Bearing carrier at the arm ends of a mower's lift cranks. Each crank is a pair of plates, and this piece sits between them.

What it meets, measured symmetrically about its middle:
- Crank plates 4 mm thick, inner faces 62 mm apart, with 24.2 mm holes. They are clamped together elsewhere.
- Two flanged bushes, 18 mm outside, pressed in from the ends. Their flanges are 1 mm thick.
- The next link's plates, inner faces 76 mm apart. They swing past the crank and need 1 mm of total end play.

The pin load is about 1 kN, or 3 kN with shocks, over a slow swing of up to 103 degrees. Grass juice and water reach it. At eight a machine, 2,400 are needed a year.

The crank's plates are already clamped, so this piece needs no weld: shoulders can trap it between them. That frees the choice of steel, and 11SMnPb30 turns quickly and cleanly at 2,400 a year. It is zinc plated against the wet.

The 28 mm body is 62 mm long and sets the plates' spacing at the arm's end. A 24 mm spigot at each end enters the plate's hole. At 3 kN it bears with 1,500 / (24 × 4) = 16 MPa, so it will not hammer loose.

Overall length follows from the link: 76 less two 1 mm flanges and 1 mm of play is 73 mm. Each spigot thus stands 1.5 mm proud of its plate, and the link rubs on the bush's flange instead of the crank. The bore is reamed to 18 mm right through, which keeps both bushes in line. Chamfers of 0.5 mm lead them in.

The part in FreeCAD (millimetres):

```python
"""Crank boss."""

import FreeCAD as App
import Part
from FreeCAD import Vector

LEAD_IN = 0.5
CRANK_GAP = 62
LINK_GAP = 76
BUSH = (16, 18, 12, 24, 1)  # bore, outside, length, flange, flange thickness
BOSS_D = 28
BOSS_SPIGOT = 24
END_PLAY = 1


def rims(part, diameter, *heights):
    """The round edges of that diameter at those heights."""
    return [e for e in part.Edges if isinstance(e.Curve, Part.Circle) and abs(2 * e.Curve.Radius - diameter) < 1e-3 and any(abs(e.Curve.Center.z - z) < 1e-3 for z in heights)]


def boss_length(gap):
    return gap - END_PLAY - 2 * BUSH[4]


end = boss_length(LINK_GAP) / 2
boss = Part.makeCylinder(BOSS_D / 2, CRANK_GAP, Vector(0, 0, -CRANK_GAP / 2))
boss = boss.fuse(Part.makeCylinder(BOSS_SPIGOT / 2, 2 * end, Vector(0, 0, -end)))
boss = boss.cut(Part.makeCylinder(BUSH[1] / 2, 2 * end, Vector(0, 0, -end))).removeSplitter()
boss = boss.makeChamfer(LEAD_IN, rims(boss, BOSS_SPIGOT, -end, end) + rims(boss, BUSH[1], -end, end))

result = boss
Part.show(result)
```
